Each fork of a pallet stacker hangs on two upright ribs; this is the one nearer the truck's middle. Positions count from the fork's front face (+ forward) and from the floor, forks lowered.

- Load: 3.9 kN at +600.
- Carriage plate: back face at −14, from 97 up to 840.
- Fork top plate: 6 thick, top at 93, from −99 to +1,040.
- Chain anchor block: −134 to −64, height 640 to 665.
- Shelf: underside at 800.
- Fork nose: starts at +1,040, 40 deep, leaning 5°.
- A 4 mm sensor lead runs forward above the rib, under a cover whose underside is at 93. It must pass into the fork's inside in the last 120 mm before the nose.
- Sideways room: 30 mm, between support leg and cover.
- Floor clearance: 20, with a 2 mm shoe below.
- 200 a year.

Upright and blade are one piece of 25 mm S355, so the corner that bends hardest has no joint. Laser cutting gives the whole outline.

The blade's top lies at 88, which leaves a 5 mm duct for the lead. The sole is at 22 by the heel. About 65 mm of depth remains there: 3.9 kN × 0.614 m / 17.8 cm³ = 135 MPa, against a yield of 345. A round relief of R35 behind the carriage plate keeps that plate's weld out of the heel and spreads the stress.

The sole rises to 30 toward the front, then slopes up to the nose. Over the last 120 mm the top drops to 67, where bending is small, so the lead can cross into the fork. The upright ends at 800 and carries the shelf. Its back edge is drawn in between 360 and 550, leaving 65 mm of width. Both corners of the sole are rounded to 4, to seat a bent shoe.

The part in build123d (millimetres):

```python
"""Inner fork rib, drawn flat: x runs forward, with the fork's front face at 634, and y runs up from the floor."""

from build123d import *

GROUND_CLEAR = 30
FORK_FACE = 634
FORK_L = 1150
FORK_TOP = 95
FORK_T = 6
CLAD_T = 2
RIB_T = 25
STEEL_TOP, FORK_UNDER = FORK_TOP - CLAD_T, FORK_TOP - CLAD_T - FORK_T
DUCT_H, DUCT_MOUTH = 5, 120  # the tip sensor's lead lies shut in between the inner rib and the cladding
TIP_L = 110
TIP_DROOP = 5
NOSE_H = 40
BLADE_L = FORK_L - TIP_L
RIB_Y = 488
WAIST_Y = 555
FACE_T = 12
FACE_Y = FORK_FACE - CLAD_T - FACE_T
HEEL_R = 35
HEEL_LOW = 22
ANCHOR_Z = 640
SHELF_Z = 800
CUT = Mode.SUBTRACT


def about(centre, points):
    return [(centre[0] + u, centre[1] + v) for u, v in points]


def panel(u0, u1, v0, v1, r=0, mode=Mode.ADD):
    with Locations(((u0 + u1) / 2, (v0 + v1) / 2)):
        if r:
            RectangleRounded(abs(u1 - u0), abs(v1 - v0), r, mode=mode)
        else:
            Rectangle(abs(u1 - u0), abs(v1 - v0), mode=mode)


def pierce(d, points):
    with Locations(*points):
        Circle(d / 2, mode=CUT)


def outline(*points, mode=Mode.ADD):
    Polygon(*points, align=None, mode=mode)


FORK_TIP = Pos(0, BLADE_L, FORK_TOP - FORK_T) * Rot(-TIP_DROOP, 0, 0)
CHIN = (FORK_TIP * Pos(0, 0, -NOSE_H)).position
BLADE_END = [(BLADE_L - 80, GROUND_CLEAR), (CHIN.Y, CHIN.Z), (BLADE_L, FORK_TOP - FORK_T)]  # from the side: it rises to the nose, and leans with it
RIB_SOLE = [(RIB_Y, GROUND_CLEAR + 50), (RIB_Y + 40, HEEL_LOW), *about((FORK_FACE, 0), BLADE_END[:2])]
SOLE_R = 2 * CLAD_T


def rib_outline(blade_top, top):
    """Upright and blade in one. The heel is a round relief behind the carriage plate, so that this plate's weld stays out of it.

    This rib's 3.9 kN bend the heel's section to 135 MPa, and the relief's edge, taken as a curved beam, to about 200, against a yield of 345.
    """
    with BuildSketch() as rib:
        outline(*RIB_SOLE, *about((FORK_FACE, 0), [BLADE_END[-1], (BLADE_L, top)]), (RIB_Y, top), (RIB_Y, ANCHOR_Z - 20),
                (WAIST_Y, ANCHOR_Z - 90), (WAIST_Y, 360), (RIB_Y, 210))
        fillet([rib.vertices().sort_by_distance(corner)[0] for corner in RIB_SOLE[1:3]], SOLE_R)
        panel(FACE_Y, FORK_FACE + FORK_L, blade_top, top + 1, mode=CUT)
        pierce(2 * HEEL_R, [(FACE_Y, blade_top + HEEL_R)])
    return rib.sketch


with BuildPart() as part:
    with BuildSketch():
        add(rib_outline(STEEL_TOP - DUCT_H, SHELF_Z))
        panel(FORK_FACE + BLADE_L - DUCT_MOUTH, FORK_FACE + FORK_L, FORK_UNDER - 20, FORK_TOP + 20, 10, CUT)  # the lead leaves its duct
    extrude(amount=RIB_T)

result = part.part
```
